- Closes one end of a spray pump, carries its motor and hangs the pump from the tank.
- Datum: pump axis at the pump's end face; u sideways, v up, w outward.
- Pump: end face 80 x 80 mm, M5 threads at u and v ±31, chamber 60 mm, sealed by an O-ring 65 x 2.5 in its face.
- Motor, on the outer side: centring boss 22 mm, three M4 threads on a radius of 21 mm, O-ring 52 x 2 in its face.
- Tank: M6 inserts facing down at v 56.5, u ±40, w 38. They may lie 1 mm off.
- Load: about 1.3 kg, doubled at landing; liquid at up to 3.5 bar.
- Herbicides and fertiliser wet the inner face.
- 600 a year.

One bent sheet does three jobs, so no separate bracket is needed between pump and tank. The inner face is wetted by fertiliser, which calls for 316 stainless steel. Both seal faces stay bare, and the rest is powder coated.

3 mm is enough. The liquid pushes the plate off the pump, and only the four M5 screws hold it, 44 mm from the axis. Taken as a plain disc held there, with the pressure over all of it, the plate sees 1.24 x 0.35 x 44² / 3² = 93 MPa. The centre hole may double that to about 190 MPa, still below the yield of 316, about 205 MPa.

The lower part matches the pump's 80 mm square. Above it the plate widens to 100 mm and bends outward, with 3 mm inside radius, into a foot that reaches 52 mm from the pump's face. The foot's top lies at v 56.5, against the inserts. Its 9 mm holes leave 1.5 mm round each M6 screw for the tank's scatter. The 22.2 mm hole centres the motor, whose own seal lies outside its three screws, so they need none.

The model, in FreeCAD:

```python
"""Pump plate."""

import math
import FreeCAD as App
import Part
from FreeCAD import Vector

CLEAR = {3: 3.4, 4: 4.5, 5: 5.5, 6: 6.6, 8: 9}
SIDES = (1, -1)


def sin(degrees):
    return math.sin(math.radians(degrees))


def cos(degrees):
    return math.cos(math.radians(degrees))


def corners(u, v):
    return [(u, v), (-u, v), (-u, -v), (u, -v)]


def mirrored(half):
    """A whole outline from its half."""
    return half + [(-x, y) for x, y in half[::-1]]


TANK_AT = Vector(0, -34, 576)
SUMP_FLOOR = -381
INSERT_FLANGE = 1.5
TANK_CLEAR = 9
PUMP_AT = Vector(0, -28, 137)
PUMP_SQUARE = 80
PUMP_SEATS = [Vector(x, y, 0) for x, y in corners(31, 31)]
PUMP_MOTOR_SEATS = [Vector(21 * cos(turn), 21 * sin(turn), 0) for turn in (90, 210, 330)]
PUMP_PLATE_T = 3
PUMP_PLATE_R = 3
PUMP_FOOT_L = 52
PUMP_FOOT_W = 100
PUMP_FOOT = TANK_AT.z + SUMP_FLOOR - INSERT_FLANGE - PUMP_AT.z
PUMP_FOOT_SEATS = [Vector(s * 40, PUMP_FOOT, 38) for s in SIDES]


def upright(shape, y0, y1):
    """The edges along z that stand between y0 and y1."""
    return [
        e for e in shape.Edges
        if e.BoundBox.ZLength > PUMP_PLATE_T / 2 and y0 < e.CenterOfMass.y < y1
    ]


def flange(y, width, reach, thickness, radius):
    """A sheet-metal flange that leaves y toward +y and bends up; reach is its flat length."""
    x = -width / 2
    bend = thickness + radius
    top = bend + reach

    def arc(r):
        return Part.Arc(
            Vector(x, y, bend - r),
            Vector(x, y + r * sin(45), bend - r * cos(45)),
            Vector(x, y + r, bend),
        ).toShape()

    inner_end = Vector(x, y + radius, bend)
    inner_top = Vector(x, y + radius, top)
    outer_top = Vector(x, y + bend, top)
    outer_end = Vector(x, y + bend, bend)
    section = Part.Wire([
        arc(radius),
        Part.makeLine(inner_end, inner_top),
        Part.makeLine(inner_top, outer_top),
        Part.makeLine(outer_top, outer_end),
        arc(bend),
        Part.makeLine(Vector(x, y, 0), Vector(x, y, thickness)),
    ])
    return Part.Face(section).extrude(Vector(width, 0, 0))


def drill(places, d, depth, direction=Vector(0, 0, 1)):
    return [Part.makeCylinder(d / 2, depth, place, direction) for place in places]


PUMP_BEND = PUMP_FOOT - PUMP_PLATE_T - PUMP_PLATE_R

points = mirrored([
    (PUMP_FOOT_W / 2, PUMP_BEND),
    (PUMP_FOOT_W / 2, 30),
    (PUMP_SQUARE / 2, 10),
    (PUMP_SQUARE / 2, -PUMP_SQUARE / 2),
])
outline = Part.makePolygon([Vector(x, y, 0) for x, y in points + points[:1]])
plate = Part.Face(outline).extrude(Vector(0, 0, PUMP_PLATE_T))
plate = plate.makeFillet(10, upright(plate, 5, 35))
plate = plate.makeFillet(8, upright(plate, -PUMP_SQUARE / 2 - 1, -PUMP_SQUARE / 2 + 1))

plate = plate.fuse(
    flange(PUMP_BEND, PUMP_FOOT_W, PUMP_FOOT_L - PUMP_PLATE_T - PUMP_PLATE_R, PUMP_PLATE_T, PUMP_PLATE_R)
).removeSplitter()

holes = drill(PUMP_SEATS, CLEAR[5], PUMP_PLATE_T)
holes += drill(PUMP_MOTOR_SEATS, CLEAR[4], PUMP_PLATE_T)
holes += drill([Vector(0, 0, 0)], 22.2, PUMP_PLATE_T)
holes += drill(PUMP_FOOT_SEATS, TANK_CLEAR, PUMP_PLATE_T, Vector(0, -1, 0))

result = plate.cut(holes)
Part.show(result)
```
